- A spring-driven plunger is needed to push a small rover out of its housing on a lander, once.
- Datum: the inner face of the housing's back wall. Positive is the way the rover leaves.
- Guide: a bronze bush with an 8 mm bore, from −12 to +22 mm.
- Spring: 17 mm outside and 15 mm inside, round the bush. It is held between +3 and +22 mm when stowed and pushes with 13 N.
- The stowed rover's rear is at +26 mm. Rovers weigh 0.25 and 2.1 kg; the light one is an 80 mm ball, the heavy one has a flat back.
- Stroke: 35 mm. The plunger must then stop and stay with the lander.
- The space behind the wall is free to −100 mm.
- It waits for months in vacuum and must not seize.
- Two a year.

The plunger must slide after months in vacuum, so stainless steel 303 runs in the bronze bush. These are unlike metals, and neither rusts during ground storage. The shaft is 7.94 mm, which leaves 0.06 mm in the bore.

The head fills the 4 mm between spring and rover. At 22 mm across it covers the 17 mm spring and gives the flat-backed rover a broad push. The ball touches it at one point, on the axis.

The stop is at the tail. The shaft runs back to −47 mm, 35 mm behind the end of the bush, and steps down to an M6 stud 10 mm long. A nut tightened against that step strikes the bush after exactly 35 mm. The nut alone keeps the plunger with the lander, and the shaking of launch could work a plain nut loose. So it is bonded on its thread with a low-outgassing epoxy, kept off the shaft and the bush. The plunger is held pressed in until the epoxy has set, or the spring would bring the wet nut against the bush. The nut also lets the plunger be put in from the front, where its head could not pass the bush.

A 2 mm relief at the root of the thread lets the nut seat on the step. All features are round and on one axis, so it is turned from bar.

The model, in CadQuery:

```python
"""Pusher."""

import cadquery as cq

RELIEF_D, RELIEF = 4.6, 2  # at the root of the M6 stud, against the shoulder
BUSH_NOSE = 22
BUSH_TAIL = 12
PUSHER_D, PUSHER_HEAD_D, PUSHER_HEAD_T, PUSHER_STUD, PUSH = 8, 22, 4, 10, 35  # the nut on the stud is bonded with epoxy


def stud(shoulder, length):
    """The outside of an M6 stud below a shoulder, with its chamfer and relief."""
    return [(2.4, shoulder - length), (3, shoulder - length + 0.6), (3, shoulder - RELIEF), (RELIEF_D / 2, shoulder - RELIEF), (RELIEF_D / 2, shoulder)]


PUSHER_END, PUSHER_FACE, PUSHER_R = -BUSH_TAIL - PUSH, BUSH_NOSE + PUSHER_HEAD_T, PUSHER_D / 2 - 0.03
PUSHER_OUTSIDE = [*stud(PUSHER_END, PUSHER_STUD), (PUSHER_R - 0.3, PUSHER_END), (PUSHER_R, PUSHER_END + 0.3), (PUSHER_R, BUSH_NOSE), (PUSHER_HEAD_D / 2, BUSH_NOSE), (PUSHER_HEAD_D / 2, PUSHER_FACE)]

pusher = (
    cq.Workplane("XZ")
    .polyline([(0, PUSHER_END - PUSHER_STUD), *PUSHER_OUTSIDE, (0, PUSHER_FACE)])
    .close()
    .revolve(360, (0, 0, 0), (0, 1, 0))
)

result = pusher
```
